A cable stripper's cutting head stands on a welded stand. This rail joins the front and rear legs on the left and carries the head's left side frame.

- Both legs are 40 by 40 by 4 mm angles, open toward the inside. Between their inner faces lie 352 mm from front to rear.
- The rail's top is level with the tops of the legs.
- It may reach 40 mm in from the legs' outer side.
- The frame is 30 mm thick and 120 mm long. It stands flush with the legs' outer side and with the rear face of the rear leg.
- Two M10 threads open in the frame's foot, 20 mm in from its outer side, and 38 and 82 mm forward of its rear face. Their screws come from below.
- Worst load: 6 kN on the frame toward the rear, 60 mm above the rail.
- Yearly need: 300.

The rail has to give the frame a flat seat, leave its screws open from below and fit inside the legs. A sawn S235 angle does this with one flange level on top and the other hanging down on the outside. The hanging flange stands under the frame, 4 mm in from its outer side, and stiffens the rail between the legs.

The flanges are 35 mm. The leg's 4 mm wall leaves 36 of the 40 mm, but European mills roll angles of 35 by 35 by 4 and 40 by 40 by 4 mm, and none of 36. Its length is 352 mm. Two 11 mm holes lie 16 mm from the heel, and 34 and 78 mm from the rear end, which brings them under the frame's threads.

The legs, as rolled, have a root radius of about 6 mm inside their corners, and square ends would run into it. The heel therefore has a 6 mm bevel at both ends, down the whole hanging flange.

The 6 kN tips the frame about its rear edge with 6000 × 0.06 = 360 N m. The front screw then pulls up with about 360,000 × 82/(38² + 82²) = 3.6 kN, 12 mm from the hanging flange. The 4 mm level flange is to be tested for that.

The part in CadQuery (millimetres):

```python
"""Left head rail. It lies along z from its middle, with the rear end at +z; its top face is y = 0, and +y points down."""

import cadquery as cq

STAND_HALF = 190  # outer faces of legs and side frames
STAND_FRONT, STAND_REAR = -300, 60
LEG_WALL, LEG_ROOT = 4, 6  # the legs' wall, and the root radius inside their corners
RAIL = 35  # stock angle, with the same wall as the legs
STAND_MIDDLE = (STAND_FRONT + STAND_REAR) / 2
INNER_HALF = STAND_HALF - LEG_WALL
SIDE_RAIL_LENGTH = STAND_REAR - STAND_FRONT - 2 * LEG_WALL
HOLD_X, HOLD_Y = 170, 22
CLEAR = {4: 4.5, 5: 5.5, 6: 6.6, 8: 9, 10: 11, 12: 13.5}
SIDES = (-1, 1)


def angle_section(size, wall):
    """Equal angle with its heel at the origin."""
    return [(0, 0), (size, 0), (size, wall), (wall, wall), (wall, size), (0, size)]


def head_rail_holes(side):
    return [(INNER_HALF - HOLD_X, side * (STAND_MIDDLE + k * HOLD_Y)) for k in SIDES]


side = -1

rail = (
    cq.Workplane("XY")
    .polyline(angle_section(RAIL, LEG_WALL))
    .close()
    .extrude(SIDE_RAIL_LENGTH / 2, both=True)
    .copyWorkplane(cq.Workplane("XZ"))
    .pushPoints(head_rail_holes(side))
    .circle(CLEAR[10] / 2)
    .cutBlind(-LEG_WALL)
    .pushPoints([(0, k * SIDE_RAIL_LENGTH / 2) for k in SIDES])
    .polygon(4, 2 * LEG_ROOT)  # a square set on its corner bevels the heel at each end
    .cutBlind(-RAIL)
)

result = rail
```
